A pair of supports holds a 2.4 kg laptop upright on the front of a rough-riding robot. Take the laptop's rear face and bottom edge as datum: it is 268 mm tall and 22 mm thick when closed, and stands slightly open at the top. Two sheet members behind it slope up to the rear at 36°, with centres 51 mm behind and 39 below, and 175 behind and 201 above; each offers two M4 threads, 12 mm either side of the support's middle, and the lower one has another in its front edge, 38 mm down the slope from its centre and 12 mm below its top. Removable clips need M3 threads above the laptop's top edge and in front of its foot, and a cross strip needs one at the back, 150 mm up; four supports are needed a year.

The support must join a laptop and two sloping members that lie in different directions. Printed in PA12, spine, toe, feet and brace form one piece; in sheet it would take several brackets, and four a year don't pay for a mould.

The spine is 12 mm wide and 14 mm deep and ends 1.3 mm above the laptop, to keep a clip there off the case. A print in PA12 holds about 0.3%, or 0.8 mm on this height, so with a gap of only 0.3 mm the clip could press on the case by 0.5 mm; with 1.3 mm, at least 0.5 mm stays free. At the bottom a toe passes under the laptop and rises 26 mm in front of it, 4 mm clear of the closed lid.

Two feet, 36 x 28 x 6 mm, lie flat on the members at 36°, each with two M4 holes. A 6 mm lug laps over the lower member's front edge for a third screw at right angles, which resists tipping. A brace runs from the spine to the upper foot. Holes for M3 inserts take the clips and the cross strip, as threads in nylon would wear.

The part in build123d (millimetres):

```python
"""Laptop rib. In the laptop's frame: a spine with a toe, a foot and a lug on the lower member, and a brace to the upper one."""

import math
from build123d import *

TILT = 29  # the base rises toward the rear
LAPTOP_LEAN = 7
CLEAR = {2.5: 2.9, 3: 3.4, 4: 4.5, 5: 5.5, 6: 6.6}
PLAY = 0.3  # at each printed face that mustn't bear
L_SIDE = 54
MODULE = 1.25
GEAR_TEETH = 60
PINION_TEETH = 45
PINION_MESH = MODULE * (GEAR_TEETH + PINION_TEETH) / 2
GEAR_MESH = MODULE * GEAR_TEETH
WHEEL_D = 204
DECK_H = 155
FLANGE, FLANGE_HOLE = 20, 12  # depth of the chassis flanges, and of their screws
SPROCKET = (145, 17)
TRAIN_ANGLE, WHEEL_SERVO_ANGLE = 3, 111
TRAY_W = 76
TOP_MEMBER = (218, DECK_H)
LAPTOP = (350, 14, 268)
LAPTOP_LID = 8
LAPTOP_AT = (-83, 165)
RIB_T = 12
RIB_EARS = 12
RIB_TOE = 26
RIB_LUG = 6
CLIP_LIP = 3
STAY_AT = 150


def polar(radius, angle, about=(0, 0)):
    return about[0] + radius * math.cos(math.radians(angle)), about[1] + radius * math.sin(math.radians(angle))


def swung(points, angle, about):
    """Points of a piece that stands at about, turned by angle."""
    return [polar(y, angle + 90, polar(x, angle, about)) for x, y in points]


def grid(dx, dy, about=(0, 0)):
    """Points at dx and dy to each side of a middle."""
    return [(about[0] + x, about[1] + y) for x in sorted({-dx, dx}) for y in sorted({-dy, dy})]


def facing(origin, z, x=None):
    return Plane(origin, x_dir=x or ((0, 1, 0) if z[0] else (1, 0, 0)), z_dir=z)


def drill(points, diameter, plane=Plane.XY, depth=None):
    with Locations(plane), Locations(*points):
        Hole(diameter / 2, depth)


TRACK_SERVO = polar(PINION_MESH + 2 * GEAR_MESH, TRAIN_ANGLE, SPROCKET)
WHEEL_SERVO = polar(PINION_MESH, WHEEL_SERVO_ANGLE)
TRACK_BED, WHEEL_BED = [(s, h - L_SIDE / 2) for s, h in (TRACK_SERVO, WHEEL_SERVO)]
INSERT_HOLE, INSERT_DEPTH = {2.5: 3.5, 3: 4}, 7
BASE = Pos(0, 0, WHEEL_D / 2) * Rot(TILT, 0, 0)
LAPTOP_FRAME = Pos(0, *LAPTOP_AT) * Rot(-LAPTOP_LEAN, 0, 0)
RIB_FEET = [LAPTOP_FRAME.inverse() * BASE * Pos(0, *member) for member in (WHEEL_BED, TOP_MEMBER)]
TOE_FACE = -LAPTOP[1] - LAPTOP_LID - CLIP_LIP - 1
RIB_SPINE, RIB_FOOT = 14, 6
RIB_TOP = LAPTOP[2] + PLAY + 1  # a print this tall may come out 0.8 short
TOE_CLIP = RIB_SPINE / 2

low, high = [(foot.position.Y, foot.position.Z) for foot in RIB_FEET]
slope, front = TILT + LAPTOP_LEAN, TOE_FACE - RIB_SPINE
lug = swung([(-TRAY_W / 2 - RIB_LUG, 0), (-TRAY_W / 2 - RIB_LUG, -FLANGE), (-TRAY_W / 2, -FLANGE), (-TRAY_W / 2, 0)], slope, low)
with BuildPart() as rib:
    with BuildSketch(Plane.YZ):
        Polygon((0, 0), (TOE_FACE, 0), (TOE_FACE, RIB_TOE), (front, RIB_TOE), (front, -10), *lug, polar(20, slope, low), (RIB_SPINE, 50),
                (RIB_SPINE, RIB_TOP), (0, RIB_TOP), align=None)
        Polygon(polar(-25, slope, high), polar(15, slope, high), polar(12, slope + 90, polar(10, slope, high)), (RIB_SPINE / 2, 225), (RIB_SPINE / 2, 200), align=None)
    extrude(amount=RIB_T / 2, both=True)
    for foot in RIB_FEET:
        with Locations(foot):
            Box(2 * RIB_EARS + 12, 28, RIB_FOOT, align=(Align.CENTER, Align.CENTER, Align.MIN))
        drill(grid(RIB_EARS, 0), CLEAR[4], Plane(foot), RIB_FOOT + 1)
    drill([(0, 0)], CLEAR[4], Plane(RIB_FEET[0] * facing((0, -TRAY_W / 2, -FLANGE_HOLE), (0, 1, 0)).location), RIB_LUG + 1)
    for y, z in ((RIB_SPINE / 2, RIB_TOP), (TOE_FACE - TOE_CLIP, RIB_TOE)):
        drill([(0, y)], INSERT_HOLE[3], Plane.XY.offset(z), INSERT_DEPTH)
    drill([(0, STAY_AT)], INSERT_HOLE[3], Plane.XZ.offset(-RIB_SPINE), INSERT_DEPTH)

result = rib.part
```
